A planetary stage in an underwater glider swings the battery to bank the craft. Design its fixed outer gear. Depths count from the part's front face.

- Three planets of 18 teeth, module 1.25 and 25 degrees pressure angle run 18.75 mm from the axis round a sun of 12 teeth. They are 10 mm wide and lie from 10.5 to 20.5 deep.
- Their carrier, a disc of 50 mm, lies from 3 to 10 deep. Its hub, 28.5 across, passes out through the front. Its 5 mm planet pins must not work out forward.
- In front is a cover with a 37 mm bearing flush in its face, which must not work out either. Behind, 21 mm away, is the motor's plate.
- Four M3 screws join cover and plate, 36.5 mm from the axis at 45 degrees.
- Output torque is 1.5 N m at most, at low speed. The motor gets warm.
- The tube round it has a 101.6 mm bore, and a 4 mm cable passes between.
- Ten a year.

The planets fix the teeth: 12 + 2 x 18 = 48, on a pitch circle of 60 mm. Since cover and motor plate stand 21 mm apart, the gear fills that space and is the gearbox's wall as well.

It takes four fifths of the output torque, 1.2 N m. That is 40 N at the pitch circle, or 13 N for each planet over 10 mm of tooth, which a print carries easily. The motor's warmth decides for PETG, since PLA softens near 55 °C.

A 2 mm floor closes the front. Its 33 mm hole clears the hub by 2.25 mm, but laps over the bearing's outer ring and over the ends of the planet pins, so neither can work out.

The outside is 82 mm, which leaves over 9 mm for the cable. Between the tooth roots and the edge are 9.5 mm, enough for the four screw holes. The teeth are thinned by 0.2 mm for printed play. It prints floor down, teeth up.

The model, in build123d:

```python
"""Ring gear. The fixed ring is the gearbox's wall; its floor keeps the bearing and the planet pins in."""

import math
from build123d import *

M3 = 3.4
FRAME_D = 82
B6805 = (25, 37, 7)
MODULE, PRESSURE_ANGLE, SUN_TEETH, PLANET_TEETH, TOOTH_THINNING = 1.25, 25, 12, 18, 0.2
RING_TEETH = SUN_TEETH + 2 * PLANET_TEETH
GEAR_SCREW_R, GEAR_SCREW_ANGLES = 36.5, range(45, 360, 90)
RING_GEAR_T = 21
RING_GEAR_FLOOR = 2
ON_FACE = (Align.CENTER, Align.CENTER, Align.MIN)
CENTRE = ((0, 0),)


def polar(r, angles):
    return [(r * math.cos(math.radians(a)), r * math.sin(math.radians(a))) for a in angles]


def holes(d, z, depth, spots=CENTRE, lead=0):
    """Holes from the face at z, along -z if depth is negative, with a lead-in at the mouth."""
    with Locations(*[Pos(u, v, z) * Rot(0 if depth > 0 else 180, 0, 0) for u, v in spots]):
        Cylinder(d / 2, abs(depth), align=ON_FACE, mode=Mode.SUBTRACT)
        if lead:
            Cone(d / 2 + lead, d / 2, lead, align=ON_FACE, mode=Mode.SUBTRACT)


def gear_outline(teeth, addendum=0.9, dedendum=1.25, thinning=TOOTH_THINNING):
    """Involute teeth, one of them on +x."""
    alpha, pitch = math.radians(PRESSURE_ANGLE), MODULE * teeth / 2
    base, tip, root = pitch * math.cos(alpha), pitch + addendum * MODULE, pitch - dedendum * MODULE

    def flank(r, centre, side):
        roll = math.acos(min(base / r, 1))
        half = (math.pi * MODULE / 2 - thinning) / (2 * pitch) + math.tan(alpha) - alpha - math.tan(roll) + roll
        return polar(r, [centre + side * math.degrees(half)])[0]

    start = max(base, root)
    radii = [start + (tip - start) * (k / 4) ** 1.5 for k in range(5)]
    with BuildSketch() as outline:
        with BuildLine():
            for k in range(teeth):
                centre = 360 * k / teeth
                for side in (-1, 1):
                    Spline(*[flank(r, centre, side) for r in radii])
                    if root < base:
                        Line(flank(root, centre, side), flank(base, centre, side))
                RadiusArc(flank(tip, centre, -1), flank(tip, centre, 1), -tip)
                RadiusArc(flank(root, centre, 1), flank(root, centre + 360 / teeth, -1), -root)
        make_face()
    return outline.sketch


GEAR_SCREWS = polar(GEAR_SCREW_R, GEAR_SCREW_ANGLES)

with BuildPart() as ring:
    with BuildSketch():
        Circle(FRAME_D / 2)
    extrude(amount=RING_GEAR_T)
    gaps = Rot(0, 0, 180 / RING_TEETH) * gear_outline(RING_TEETH, 1.2, 0.9, -TOOTH_THINNING)
    extrude(Pos(0, 0, RING_GEAR_FLOOR) * gaps, amount=RING_GEAR_T, dir=(0, 0, 1), mode=Mode.SUBTRACT)
    holes(B6805[1] - 4, 0, RING_GEAR_FLOOR)
    holes(M3, 0, RING_GEAR_T, GEAR_SCREWS)

result = ring.part
```
